A toy robot's cannon arm wears a coloured fin along the front of its forearm, as decoration that a child will also grab.

- Bed: a flat in the white ABS forearm, 13.6 mm in front of the arm's seam plane. It is about 37 mm long, from 23 mm below the forearm's middle to 14 above, 11 wide at most and about 4 at the wrist end. A recess on each side, 4.6 wide, reaches 7.1 mm from the centre line, 0.5 above the middle.
- Two holes, 2.0 across, go through the bed's 1.5 mm wall on the centre line, 4 above and 4.5 below the middle.
- It must stay on under a pull of 67 N and have no sharp edge.
- The colour changes with the version, without paint.
- Yearly need: 100,000.

Because the colour has to come from the resin, the fin is a moulding of its own. I choose ABS, which can be cemented to an ABS forearm.

Two pegs, 1.8 mm thick and 2.5 long, enter the bed's holes and hold the fin in line while the cement sets. On the pegs alone, 67 N spreads over 2 x π x 1.8 x 1.5 = 17 mm² in the bed's wall, or 3.9 MPa; the rim adds more. The bond still has to be tested, since a child may peel rather than pull.

The ridge rises to about 11 mm near the middle and falls to both ends, with bevelled flanks. Solid, it would sink and cool slowly, so it is cored from below round the pegs. The flanks are 1.5 to 1.9 mm thick at the foot. The ridge is 1.3 measured upright. At the steep step 7 to 8 mm above the middle, that alone would leave only 0.65 through the wall, so the core's step lies 0.7 mm nearer the wrist, which leaves 1.2. A core that ended 4 mm short of the wrist end would leave it solid, up to 3.4 thick, and it would sink; so the core reaches 2.4 mm further, 1.6 wide at its end, which leaves 1.6 at the foot.

Flanks and core taper by 3°, and a knob on each side runs down to the foot, so a plain two-plate mould is enough. A solid knob would be 3.2 mm thick from the core to its face, twice the wall beside it, and would sink. So the core reaches into it, 1.4 wide, 4 high and as far as 5.5 from the centre line, which leaves 1.3 to 1.6 all round. A coned face on the knob would bulge 0.05 mm out over the foot, an undercut, and straight sides would drag in the mould; so the face is flat, and face and sides taper by 1°, as does the core inside the knob.

CAD program (CadQuery, mm):

```python
"""Fin. X runs across, Y up the forearm from its middle, and Z forward from the bed, which lies 13.6 mm in front of the arm's seam."""

import math
import cadquery as cq

SHELL = 1.3  # wall over the core, measured upright at the ridge and across at the bevels
DRAFT = 1  # degrees on faces along the pull
TALL = 26  # higher than the fin
PIN_D = 1.8
PIN_L = 2.5


def both_sides(*points):
    """A symmetric outline from its right half."""
    return (*points, *((-x, y) for x, y in points[::-1] if x))


FIN = both_sides((2, -23), (3.9, -16), (4.3, -6), (5.5, -2), (5.2, 7.5), (3.9, 8), (3.6, 14))
FIN_RIDGE = ((-23, 2.2), (-19.5, 4.6), (-13, 8.6), (-6.5, 10.8), (-4.5, 10.4), (1, 7.6), (7.2, 6.2), (8, 4.8), (14, 3.2))  # y, height
FIN_KNOB, FIN_KNOB_D, FIN_PEGS = (7, 0.5, 3.4), 4.4, (4, -4.5)
FIN_BAND, FIN_BAND_H = (-7.1, -6.1), 0.35
FIN_STEP_BACK = 0.7  # the core's step lies this far nearer the wrist than the ridge's, which keeps the wall there


def slope(degrees):
    return math.tan(math.radians(degrees))


def grown(points, by):
    """A polygon with every side moved outward."""
    way = math.copysign(1, sum(p[0] * q[1] - q[0] * p[1] for p, q in zip(points, (*points[1:], points[0]))))
    out = []
    for before, p, after in zip((points[-1], *points), points, (*points[1:], points[0])):
        u = (cq.Vector(*p) - cq.Vector(*before)).normalized()
        v = (cq.Vector(*after) - cq.Vector(*p)).normalized()
        corner = cq.Vector(*p) + cq.Vector(u.y + v.y, -u.x - v.x) * (way * by / (1 + u.dot(v)))
        out.append((corner.x, corner.y))
    return tuple(out)


def box(x0, x1, y0, y1):
    return ((x0, y0), (x1, y0), (x1, y1), (x0, y1))


def prism(points, z0, z1, draft=DRAFT):
    """A polygon drawn from z0 to z1 that narrows by `draft` on the way."""
    return (
        cq.Workplane("XY", origin=(0, 0, z0))
        .polyline(points).close()
        .workplane(offset=z1 - z0)
        .polyline(grown(points, -(z1 - z0) * slope(draft))).close()
        .loft(ruled=True)
    )


def across(points, half_w):
    """A profile of (y, z) corners drawn from side to side."""
    return cq.Workplane("YZ", origin=(-half_w, 0, 0)).polyline(points).close().extrude(2 * half_w)


def fin_knob():
    """The pivot-like knob on the fin's flank, cut to a taper on its face and sides."""
    x, y, z = FIN_KNOB
    r = FIN_KNOB_D / 2
    plan = box(3, x, y - r, y + r)
    foot = cq.Workplane("XY").polyline(plan).close().extrude(z)
    disc = (
        cq.Workplane("XZ", origin=(0, y, z))
        .polyline([(3, 0), (3, -r), (x - 0.6, -r), (x, 0.8 - r), (x, 0)]).close()
        .revolve(360, (0, 0), (1, 0))
    )
    return foot.union(disc).intersect(prism(plan, -1, TALL))


def fin_ridge(by=0):
    """The fin's outline from the side, with bevelled flanks."""
    top = [(y - FIN_STEP_BACK if by > 0 and 7 <= y <= 8 else y, z - by) for y, z in FIN_RIDGE]
    roof = (
        cq.Workplane("XZ", origin=(0, 30, 0))
        .polyline(both_sides((8 - by, -1), (5.6 - by, 4.6), (1.9 - by, 11.4))).close()
        .extrude(60)
    )
    side = (
        (top[0][0] - 1, -1),
        (top[0][0] - 1, top[0][1] - 0.7),
        *top[1:-1],
        (top[-1][0] + 1, top[-1][1] - 0.3),
        (top[-1][0] + 1, -1),
    )
    return across(side, 10).intersect(roof)


def fin_skin():
    band = fin_ridge(-FIN_BAND_H).intersect(prism(box(-10, 10, *FIN_BAND), 0, TALL))
    knob = fin_knob()
    return (
        prism(FIN, 0, 12, 3)
        .intersect(fin_ridge().union(band))
        .union(knob)
        .union(knob.mirror("YZ"))
    )


def fin_room():
    """The fin is cored from below, round its two pegs."""
    core = prism(both_sides((0.8, -21.4), (2.4, -15.6), (2.8, -5.8), (3.9, -1.8), (3.6, 6), (2.3, 6.6), (2.1, 12.4)), -1, 12, 3)
    room = core.intersect(fin_ridge(SHELL))
    room = room.union(prism(box(-5.5, 5.5, FIN_KNOB[1] - 0.7, FIN_KNOB[1] + 0.7), -1, 4))  # reaches into both knobs
    for y in FIN_PEGS:
        peg = cq.Solid.makeCone(PIN_D / 2, (PIN_D + 0.3) / 2, 12, pnt=cq.Vector(0, y, 0))
        room = room.cut(cq.Workplane(obj=peg))
    return room


# the pegs' ends, which stand out under the foot
pins = (
    cq.Workplane("XY")
    .pushPoints([(0, y) for y in FIN_PEGS])
    .circle(PIN_D / 2)
    .extrude(-PIN_L)
    .edges("<Z")
    .chamfer(0.3)
)

result = fin_skin().cut(fin_room()).union(pins)
```
